Design the shaft that carries and drives one wheel of a 590 kg skid-steered robot. All places are measured outward from the inner face of the pod plate. A chain sprocket of 32 mm bore with two 10 mm keyways sits from -44 to -4 mm, with a loose 6 mm spacer beside it; two 6207 bearings (35 mm bore, 17 mm wide) start at 2 and 85 mm; the wheel hub, of 32 mm bore with two 10 mm keyways, runs from 102 to 166 mm. The tyre's middle is at 150 mm and its radius is 305 mm. A skid turn on dry tarmac puts 1,450 N upward and 1,300 N sideways on the tyre, and one wheel may take 550 N m of drive. The hub must be drawn tight against its bearing, and the sprocket must come off inboard. We need 120 a year.

Bending in the skid turn governs. Where the hub's keys begin, at 108 mm, it is 1,300 N × 0.305 m + 1,450 N × 0.042 m = 457 N m. The 32 mm seat with two keyseats has about 2,280 mm³ there, so 200 MPa even if the hub carries none, or about 270 MPa with 550 N m of drive as well. That calls for 42CrMo4, turned from bright bar that is quenched and tempered, since the bending reverses with each turn of the wheel.

Diameters fall from the middle to both ends, so everything slides on from its own side. A 42 mm collar between the bearings locates their inner rings. The 35 mm journals are ground to grip them, and the 32 mm seats are a sliding fit.

Two opposed keys at each seat halve the pressure: 550 N m at 16 mm radius is 34 kN. Inboard, a circlip groove holds the sprocket. Outboard, M24 x 1.5 takes a nut on a washer 44 mm wide and 4 mm thick, as the nut alone, 36 mm across flats, would hardly cover the hub's bore; the hub stands 2 mm past its seat, so the nut clamps the hub and not the step. The shaft is blackened.

CAD program (build123d, mm):

```python
"""Axle. Its z runs outward from the inner face of the pod plate; two keys each for sprocket and hub, M24 x 1.5 at the tip"""

from math import dist
from build123d import *

BEARING_GRIP = 0.01  # a k5 journal
SEAT_D, JOURNAL_D, COLLAR_D, NUT_D = 32, 35, 42, 24
AXLE_END = -47.5
SPROCKET_X = (-44, -4)
BEARING_X = (2, 85)
HUB_END = 166
AXLE_TIP = 185
BEARING_W = 17
HUB_X = BEARING_X[1] + BEARING_W
KEY_W = 10
KEY_H = 8
KEY_SEAT = 5
KEY_L = 50
HUB_KEY_X = 133
KEY_SEATS_X = (SPROCKET_X[1] + (KEY_W - KEY_L) / 2, HUB_KEY_X)
CLIP_ROOT, CLIP_T = 30.3, 1.5  # DIN 471
X = Vector(1, 0, 0)
Z = Vector(0, 0, 1)


def along(a, b, s, inset=0):
    """The point s from a toward b, and inset to the left."""
    u, v = ((q - p) / dist(a, b) for p, q in zip(a, b))
    return a[0] + s * u - inset * v, a[1] + s * v + inset * u


def outline(points, radii=0):
    """A face inside the points. A third number is the radius of the arc that arrives there; radii round the corners."""
    with BuildSketch() as sketch:
        with BuildLine():
            for a, b in zip(points, [*points[1:], points[0]]):
                RadiusArc(a[:2], b[:2], b[2]) if len(b) > 2 else Line(a[:2], b[:2])
        make_face()
        for point, r in zip(points, radii if isinstance(radii, list) else [radii] * len(points)):
            if r:
                fillet(sketch.vertices().sort_by_distance((*point[:2], 0))[0], r)
    return sketch.sketch


def turned(steps, edge=0.5):
    """The half section of a round piece from (diameter, z), anticlockwise, with its square outside edges chamfered."""
    points, out = [(s[0] / 2, *s[1:]) for s in steps], []
    for a, b, c in zip([points[-1], *points], points, [*points[1:], points[0]]):
        p, q = Vector(b[:2]) - Vector(a[:2]), Vector(c[:2]) - Vector(b[:2])
        square = len(b) == len(c) == 2 and abs(p.dot(q)) < 1e-6 and p.cross(q).Z > 0
        if edge and square and b[0] > 0 and min(p.length, q.length) > 2.5 * edge:
            out += [along(b, a[:2], edge), along(b, c, edge)]
        else:
            out.append(b)
    return Plane.XZ * outline(out)


def ring(inner, outer, z0, z1, edge=0):
    return turned([(inner, z0), (outer, z0), (outer, z1), (inner, z1)], edge)


def key_seat(floor, z, length=KEY_L, width=KEY_W, sides=(1,)):
    with BuildSketch() as slot:
        SlotOverall(length, width)
    for s in sides:
        extrude(Plane((s * floor, 0, z), Z, s * X) * slot.sketch, KEY_H, mode=Mode.SUBTRACT)


seat, journal, (inner, outer) = SEAT_D - 0.02, JOURNAL_D + BEARING_GRIP, BEARING_X
steps = [(seat, AXLE_END, SPROCKET_X[1] + 1), (journal, SPROCKET_X[1] + 1, inner + BEARING_W), (COLLAR_D, inner + BEARING_W, outer), (journal, outer, HUB_X - 1), (seat, HUB_X - 1, HUB_END - 2), (NUT_D, HUB_END - 2, AXLE_TIP)]
with BuildPart() as axle:
    revolve(turned([(0, AXLE_END), *((d, z) for d, *ends in steps for z in ends), (0, AXLE_TIP)]))
    revolve(ring(CLIP_ROOT, SEAT_D + 1, SPROCKET_X[0] - CLIP_T - 0.1, SPROCKET_X[0]), mode=Mode.SUBTRACT)
    revolve(ring(NUT_D - 2.4, NUT_D + 1, HUB_END - 2, HUB_END + 1), mode=Mode.SUBTRACT)
    for z in KEY_SEATS_X:
        key_seat(SEAT_D / 2 - KEY_SEAT, z, sides=(-1, 1))

result = axle.part
```
